- Covers the electronics of a fast placement head and carries the moving end of its flat cable band.
- Datum: midway between two M4 threads, 60 apart in y, on top of the head's 12 mm thick back plate. x points from the head towards the beam.
- The band's clamp sits at x = 98, with M3 screws 24 mm either side in x. It is at y = 25 on one head and y = -25 on the other. One part should suit both.
- The band pulls with about 20 N along y, reversing at every move.
- A warm circuit board hangs on the front of the back plate, from 6 mm below the datum downwards. Its air must escape.
- A cable bundle, 15 mm thick, passes down near x = 70, at y = 64 on one head and y = -64 on the other.
- The head is 128 mm wide. Every gram rides with it.
- 800 a year.

The cover is also a bracket, so the band's pull sets its strength. 20 N at 98 mm from the screws twist it with 2 N m. Over the 60 mm between the screws that is 33 N each, which two M4 carry easily.

I laser-cut 3 mm sheet of 5052 aluminium and bend it once. The alloy is light and takes the 3 mm inside radius. The sheet is also thick enough for the clamp's M3 threads, so no nuts ride along. Threads for both clamp positions are cut in every cover, and one part fits both heads.

The top is 128 mm wide over the board. Towards the beam it narrows to 80 mm, which lets the cable bundle pass on either side. The front drops 71 mm over the electronics, with nine slots of 5 x 42 mm for the warm air.

CAD program (FreeCAD, mm):

```python
"""Head cover. The brief's datum lies at (84, 0, 1330)."""

import math
import FreeCAD as App
import Part
from FreeCAD import Vector

HEAD_OFFSET, HEAD_HALF = 182, 64
BACK_TOP = 1330
HEAD_COVER_SCREWS = [(84, -30), (84, 30)]
BAND_WIDTH = {"Y": 64, "X": 41}
X_LOOP_Y = (-25, -25)
HEAD_COVER_Z = BACK_TOP + 3
CLEARANCE = {3: 3.4, 4: 4.5, 5: 5.5, 6: 6.6, 8: 9, 16: 16.5}
RIGHT = Vector(1, 0, 0)
FAR = Vector(0, 1, 0)
UP = Vector(0, 0, 1)
DOWN = Vector(0, 0, -1)


def both(half):
    return (-half, half)


def at(axis, level, points):
    """Points of a pattern on the plane square to an axis."""
    return [Vector(*{"x": (level, u, v), "y": (u, level, v), "z": (u, v, level)}[axis]) for u, v in points]


def around(centres, pattern):
    return [(a + u, b + v) for a, b in centres for u, v in pattern]


def path(corners, radii):
    """Lines through corners, with an arc where a corner has a radius."""
    edges, ends = [], []
    for k, (corner, r) in enumerate(zip(corners, radii)):
        if not r:
            ends.append((corner, corner, None))
            continue
        a = (corners[k - 1] - corner).normalize()
        b = (corners[(k + 1) % len(corners)] - corner).normalize()
        half = a.getAngle(b) / 2
        start, end = corner + a * (r / math.tan(half)), corner + b * (r / math.tan(half))
        middle = corner + (a + b).normalize() * (r / math.sin(half) - r)
        ends.append((start, end, Part.Arc(start, middle, end).toShape()))
    for k, (_, end, arc) in enumerate(ends):
        following = ends[(k + 1) % len(ends)][0]
        if arc:
            edges.append(arc)
        edges.append(Part.LineSegment(end, following).toShape())
    return Part.Wire(edges)


def prism(axis, points, span):
    """An outline extruded along an axis."""
    corners = at(axis, span[0], [p[:2] for p in points])
    radii = [p[2] if len(p) > 2 else 0 for p in points]
    way = {"x": RIGHT, "y": FAR, "z": UP}[axis]
    return Part.Face(path(corners, radii)).extrude(way * (span[1] - span[0]))


def slot(y, r, zs, xs):
    """An upright slot with round ends, extruded along x."""
    low, high = zs[0] + r, zs[1] - r
    a, b, c, d, e, f = at("x", xs[0], [
        (y - r, low), (y, zs[0]), (y + r, low),
        (y + r, high), (y, zs[1]), (y - r, high),
    ])
    wire = Part.Wire([
        Part.Arc(a, b, c).toShape(),
        Part.LineSegment(c, d).toShape(),
        Part.Arc(d, e, f).toShape(),
        Part.LineSegment(f, a).toShape(),
    ])
    return Part.Face(wire).extrude(RIGHT * (xs[1] - xs[0]))


def rods(points, way, d, length):
    return [Part.makeCylinder(d / 2, length, p, way) for p in points]


def clamp_pitch(axis):
    return BAND_WIDTH[axis] + 7


def clamp_holes(axis, centres):
    return around(centres, [(0, v) if axis == "Y" else (v, 0) for v in both(clamp_pitch(axis) / 2)])


top, tip = HEAD_COVER_Z, HEAD_OFFSET + 31
part = prism("y", [
    (-50, 1262), (-50, top, 6), (tip, top),
    (tip, BACK_TOP), (-47, BACK_TOP, 3), (-47, 1262),
], both(HEAD_HALF))

cuts = []
for s in (1, -1):
    cuts.append(prism("z", [(95, s * HEAD_HALF), (150, s * 40, 20), (tip, s * 40), (tip, s * HEAD_HALF)], (BACK_TOP, top)))
for y in range(-48, 49, 12):
    cuts.append(slot(y, 2.5, (1272, 1314), (-50, -47)))
cuts += rods(at("z", top, HEAD_COVER_SCREWS), DOWN, CLEARANCE[4], 3)
cuts += rods(at("z", top, clamp_holes("X", [(HEAD_OFFSET, y) for y in both(X_LOOP_Y[1])])), DOWN, 3, 3)

result = part.cut(cuts).removeSplitter()
Part.show(result)
```
